Inside the base of an eyeshadow tin, this part holds eight filled pans, two magnets and a thin metal deck. Datum: middle of the tin's inside floor; front is −y.

- Pans, 3.5 mm deep, undersides at z = 1.75: two of 27 x 18.5 mm at x = −38.25, six of 22 x 22 mm at x = −10.25, 15.25 and 40.75; rows at y = 14.3 and −12.7. Corners 2 mm; glued in.
- Deck: rests at z = 6.3 round each pan. Between pans its underside rises 0.55 mm; 0.92 mm from the pans' edges it is 0.3 mm up. It needs locating.
- Magnets: 15 x 2 x 4 mm, at x = ±37, y = −28.4, tops at z = 6.65.
- Tin: 107.7 x 61.7 mm clear inside a curled rim, with corners of 6.1 mm, less 3.2 mm at the front middle, where the rim bows in at a radius of 72.4 mm with blends of 9.6 mm. The curl can be caught 5.65 mm up. Along the rear 89 mm the hinge reaches 0.3 mm further in.
- Dark red; 200,000 a year.

So many pockets at fixed places call for one moulding. It is dark red HIPS, with walls of 0.9 mm and 1 degree of draft on the wells, from a two-plate mould.

A flat plate carries eight wells, each with 0.2 mm of play a side at the pan's foot. The well walls run on 0.85 mm below their floors as feet, so a finger's push goes straight to the tin. Two pockets of 15.3 x 2.3 mm hang from the plate for the magnets, with room for glue.

On top, a grid 0.3 mm high stands 1.05 mm from the pans' edges. It fits into the deck's hollows with about 0.13 mm to spare and locates it.

The outline clears the curl by 0.25 mm, follows the front recess and is notched 0.5 mm at the hinge. Four barbs, 3 mm wide, reach 0.3 mm under the curl. The rear pair hooks in first, then the front pair snaps past.

The part in CadQuery (millimetres):

```python
"""Tray."""

from math import sqrt
import cadquery as cq

LENGTH = 112.5
WIDTH = 66.5
CORNER_R = 8.5
BASE_H = 8
TIN = 0.35  # the tin's sheet; BASE_H, PAN_Z and DECK_Z count from its underside
CURL_R = 1.2
RECESS_DEPTH, RECESS_R, RECESS_BLEND = 3.2, 70, 12
ROLL_L = 63
ROLL_TAPER = 3
END_PLAY = 0.2
EYE_W = 10
WIRE_L = ROLL_L + 2 * (ROLL_TAPER + EYE_W)
SQUARE, OBLONG = (22, 22), (27, 18.5)
PAN_R = 2
PITCH_X, PITCH_Y, ROWS_Y, PAN_Z = 25.5, 27, 0.8, 2.1
FIELD_L = OBLONG[0] + 3 * PITCH_X
ROWS = (ROWS_Y + PITCH_Y / 2, ROWS_Y - PITCH_Y / 2)
OBLONG_AT = [((OBLONG[0] - FIELD_L) / 2, y) for y in ROWS]
SQUARE_AT = [((FIELD_L - SQUARE[0]) / 2 - k * PITCH_X, y) for y in ROWS for k in (2, 1, 0)]
DECK_Z = 7.4
DECK_SHEET = 0.2
LIP_H = 0.75
INSET = 2 * CURL_R + 0.25
WALL, DRAFT, RIB_DRAFT, ROOT_R = 0.9, 1, 0.5, 0.25
WELL_PLAY, HINGE_ROOM = 0.2, 0.5
LAND, LAND_GAP = (92, 55, 0.3), 1.05  # a raised grid between the deck's lips locates it, and leaves 0.25 for glue
TRAY_H = DECK_Z - LIP_H - TIN
PLATE_Z = TRAY_H - WALL
BARB_W, BARB_HOLD, BARB_TIP, BARB_H, BARB_SET = 3, 0.3, 0.4, 2, 0.1
BARB_FRONT_X, BARB_REAR_X, BARB_Y = 25, 46.5, WIDTH / 2 - 2 * CURL_R + BARB_HOLD
BARB_SINK = CURL_R + sqrt(CURL_R**2 - (CURL_R - BARB_HOLD) ** 2)  # under the rim, where a barb bears on the curl
MAGNET, MAGNET_X, MAGNET_Y = (15, 2, 4), 37, -28.4  # these two pull on two in the tin's lid, and hold it shut
MAGNET_PLAY, MAGNET_SINK = 0.15, 0.2
MAGNET_Z = DECK_Z - DECK_SHEET - MAGNET_SINK - MAGNET[2] - TIN
POCKET_L, POCKET_W = (size + 2 * MAGNET_PLAY for size in MAGNET[:2])
MAGNET_AT = [(-MAGNET_X, MAGNET_Y), (MAGNET_X, MAGNET_Y)]


def outline(inset, height):
    """Plan of a rim with its thumb recess, moved in by inset and extruded to height."""
    recess = (
        cq.Workplane("XY", origin=(0, RECESS_DEPTH - RECESS_R - WIDTH / 2, 0))
        .circle(RECESS_R + inset)
        .extrude(height)
    )
    return (
        cq.Workplane("XY")
        .rect(LENGTH - 2 * inset, WIDTH - 2 * inset)
        .extrude(height)
        .edges("|Z")
        .fillet(CORNER_R - inset)
        .cut(recess)
        .edges("|Z")
        .edges(cq.selectors.BoxSelector((-RECESS_R / 2, -WIDTH / 2, 0), (RECESS_R / 2, 0, height)))
        .fillet(RECESS_BLEND - inset)
    )


def pan_plans(grow):
    """Plans of all eight pans, grown on every side."""
    plans = cq.Sketch()
    for (length, width), places in ((SQUARE, SQUARE_AT), (OBLONG, OBLONG_AT)):
        plans = plans.push(places).rect(length + 2 * grow, width + 2 * grow).reset()
    return plans.vertices().fillet(PAN_R + grow).reset()


def barbs():
    """The four barbs of a moulding; they bear on the curl at z = 0 and lead in from +z."""
    back, front = WIDTH / 2 - INSET - WALL + BARB_SET, WIDTH / 2 - INSET - BARB_SET
    corners = ((back, 0), (BARB_Y, 0), (BARB_Y, BARB_TIP), (front, BARB_H), (back, BARB_H))
    catches = cq.Workplane("XY")
    for side, x in ((-1, BARB_FRONT_X), (1, BARB_REAR_X)):
        for barb_x in (-x, x):
            catches.add(
                cq.Workplane("YZ", origin=(barb_x, 0, 0))
                .polyline([(side * y, z) for y, z in corners])
                .close()
                .extrude(BARB_W / 2, both=True)
            )
    return catches


seat = PAN_Z - TIN
hinge_room = (
    cq.Workplane("XY", origin=(0, WIDTH / 2 - INSET, PLATE_Z))
    .rect(WIRE_L + 2 * END_PLAY, 2 * HINGE_ROOM)
    .extrude(WALL)
)
tray = outline(INSET, WALL).translate((0, 0, PLATE_Z)).cut(hinge_room)

# Eight wells hang from the plate; their walls run on as feet
tray = (
    tray.union(cq.Workplane("XY").placeSketch(pan_plans(WELL_PLAY + WALL)).extrude(PLATE_Z, taper=-DRAFT))
    .cut(
        cq.Workplane("XY", origin=(0, 0, seat))
        .placeSketch(pan_plans(WELL_PLAY))
        .extrude(TRAY_H, taper=-DRAFT)
    )
    .cut(cq.Workplane("XY").placeSketch(pan_plans(WELL_PLAY)).extrude(seat - WALL, taper=DRAFT))
)
levels = tray.faces("|Z")
under_floors, floors, under_plate = (levels.faces(f">Z[{n}]") for n in (1, 2, 3))
roots = [
    *under_floors.edges().vals(),
    *floors.edges().vals(),
    *(edge for root in under_plate.val().innerWires() for edge in root.Edges()),
]
tray = tray.newObject(roots).fillet(ROOT_R)

land = (
    cq.Workplane("XY", origin=(0, ROWS_Y, TRAY_H))
    .rect(*LAND[:2])
    .extrude(LAND[2])
    .cut(cq.Workplane("XY", origin=(0, 0, TRAY_H)).placeSketch(pan_plans(LAND_GAP)).extrude(LAND[2]))
)
tray = tray.union(land)
tray = tray.union(
    barbs().rotate((0, 0, 0), (0, 1, 0), 180).translate((0, 0, BASE_H - BARB_SINK - TIN))
)

# Magnet pockets
pocket_plans = (
    cq.Sketch()
    .push(MAGNET_AT)
    .rect(POCKET_L + 2 * WALL, POCKET_W + 2 * WALL)
    .reset()
    .vertices()
    .fillet(WALL)
    .reset()
)
tray = tray.union(
    cq.Workplane("XY", origin=(0, 0, PLATE_Z))
    .placeSketch(pocket_plans)
    .extrude(MAGNET_Z - WALL - PLATE_Z, taper=RIB_DRAFT)
).cut(
    cq.Workplane("XY", origin=(0, 0, MAGNET_Z))
    .pushPoints(MAGNET_AT)
    .rect(POCKET_L, POCKET_W)
    .extrude(MAGNET[2], taper=-RIB_DRAFT)
)

result = tray
```
